- In a spring-closed holding brake, this is the fixed face against which the friction disc is pressed.
- Disc: a phenolic lining ring, 44 to 53.3 mm in diameter, pushes with 208 N and drags with up to 2.3 N m. Its boss, 35.4 mm across at the root, sticks through the plate and turns.
- Supports: three spacers, 5 mm outside, at radius 29.5 mm, 120° apart. Their ends are level with the lining's face. M3 button-head screws clamp the plate to them.
- Room: the housing is 69 mm across. A circuit board lies 5.7 mm in front of the spacers' ends, and the 1.65 mm screw heads must fit below it too. Twelve solder pins, live at the motor's 220 V, stand 0.6 mm out of the board towards the plate, at radius 32.9 mm. Midway between two spacers a plastic socket, 12.65 mm wide, hangs from the board to 1.3 mm above the level of the spacers' ends; its back is 34 mm from the axis.
- The brake's air gap is 0.2 mm, so the plate must stay flat.
- Dry, warm, some lining dust. 10,000 a year.

A flat ring with three holes is a stamping: DC01, pierced and blanked. Both faces are then ground flat. The finish is phosphate, because the lining must rub on steel; zinc would smear into it.

The outside is 66 mm, 1.5 mm clear of the housing all round and 1 mm clear of the socket's back. The 38 mm bore clears the disc's boss by 1.3 mm and still leaves 3 mm of plate inside the lining's rubbing track. The holes are 3.4 mm, for M3 with some play.

Thickness is set by bending between the spacers. Each of the three spans carries about 69 N. Taken as a straight built-in beam, 55 mm long, 14 mm wide and 2.4 mm thick, it bends about 0.01 mm. Twist adds to that; the sum is to be tested against the 0.2 mm gap. Plate and screw heads together take 4.05 mm of the 5.7 mm in front. The live pins end 2.7 mm above the plate's rim, and a thicker plate would lessen that.

CAD program (FreeCAD, mm):

```python
"""Brake plate."""

import math
import FreeCAD as App
import Part
from FreeCAD import Vector

BRAKE_D = 66
BRAKE_CIRCLE = 29.5
SPACER_ANGLE = 30
PLATE_T = 2.4
PLATE_BORE = 38
PLATE_HOLE = 3.4


def polar(r, degrees):
    return r * math.cos(math.radians(degrees)), r * math.sin(math.radians(degrees))


SPACERS = [polar(BRAKE_CIRCLE, SPACER_ANGLE + 120 * k) for k in range(3)]

plate = Part.makeCylinder(BRAKE_D / 2, PLATE_T)
plate = plate.cut(Part.makeCylinder(PLATE_BORE / 2, PLATE_T + 2, Vector(0, 0, -1)))
for x, y in SPACERS:
    plate = plate.cut(Part.makeCylinder(PLATE_HOLE / 2, PLATE_T + 2, Vector(x, y, -1)))

result = plate
Part.show(result)
```
